- Job: carry the pin that trips the home switch of a small robot arm's turntable.
- Datum: the turning axis and the turntable's flat top face.
- Turntable: two M3 threaded holes on one radial line, 33 and 39.5 mm from the axis. Its rim is at 44 mm.
- Pin: a standard 4 × 16 mm steel dowel, parallel to the axis, 50.5 mm from it and hanging past the rim.
- Switch roller: lies 10.3 to 13.3 mm below the top face. The fixed base plate lies 15 mm below it and must not be touched.
- A raised lug on the turntable passes 4.9 mm from the centre of the inner screw.
- Load: a few newtons from the switch lever, sideways on the pin. A separate stop takes the end of travel.
- Dry indoor use; 300 a year.

The pin has to hang outside the rim while the screws sit inside it, so the piece is a short radial strip. I cut it by laser from 3 mm 6061-T6 and ream the pin's seat in a jig, since a laser-cut hole is too rough for a press fit.

With the dowel flush at the top, its tip reaches 16 − 3 = 13 mm below the turntable's face. It covers 2.7 mm of the roller's width and stays 2 mm above the base plate.

The strip is 8 mm wide with round ends. That leaves 2 mm of metal beside the pin, enough for a few newtons, and the inner end clears the lug by 0.9 mm. The seat is 0.03 mm under the dowel's size, with a 0.3 mm lead-in on top, so the pin presses in and needs no other fixing. The two 3.4 mm holes clear the M3 screws by 0.2 mm all round. As they are only 6.5 mm apart and the pin stands 11 mm beyond the outer one, it can shift 0.2 + 11 × 0.4 / 6.5 = 0.9 mm to either side, or 1° of the turntable. So where the switch trips is settled as the screws are tightened: do it with the pin midway in that play, then check that the switch clicks before the turntable meets its stop. If it doesn't, shift the pin toward the roller.

The part in CadQuery (millimetres):

```python
"""Home tab."""

import cadquery as cq

LEAD = 0.3  # lead-in chamfers
TIGHT = 0.03  # off the pin's seat, for the press fit
THIN = 3
CLEAR = {3: 3.4, 4: 4.5, 6: 6.6}
TAB_W = 8
TAB_SCREWS = (33, 39.5)
TAB_PIN_R = 50.5
DOWEL_D = 4


def seat(body, d, depth=None):
    """A reamed or bored hole with its lead-in, at the current locations."""
    return body.cskHole(d, d + 2 * LEAD, 90, depth)


tab = (
    cq.Workplane("XY")
    .center((TAB_SCREWS[0] + TAB_PIN_R) / 2, 0)
    .slot2D(TAB_PIN_R - TAB_SCREWS[0] + TAB_W, TAB_W)
    .extrude(THIN)
    .faces(">Z")
    .workplane(origin=(0, 0, THIN))
    .pushPoints([(r, 0) for r in TAB_SCREWS])
    .hole(CLEAR[3])
)
tab = seat(
    tab.faces(">Z").workplane(origin=(0, 0, THIN)).pushPoints([(TAB_PIN_R, 0)]),
    DOWEL_D - TIGHT,
)

result = tab
```
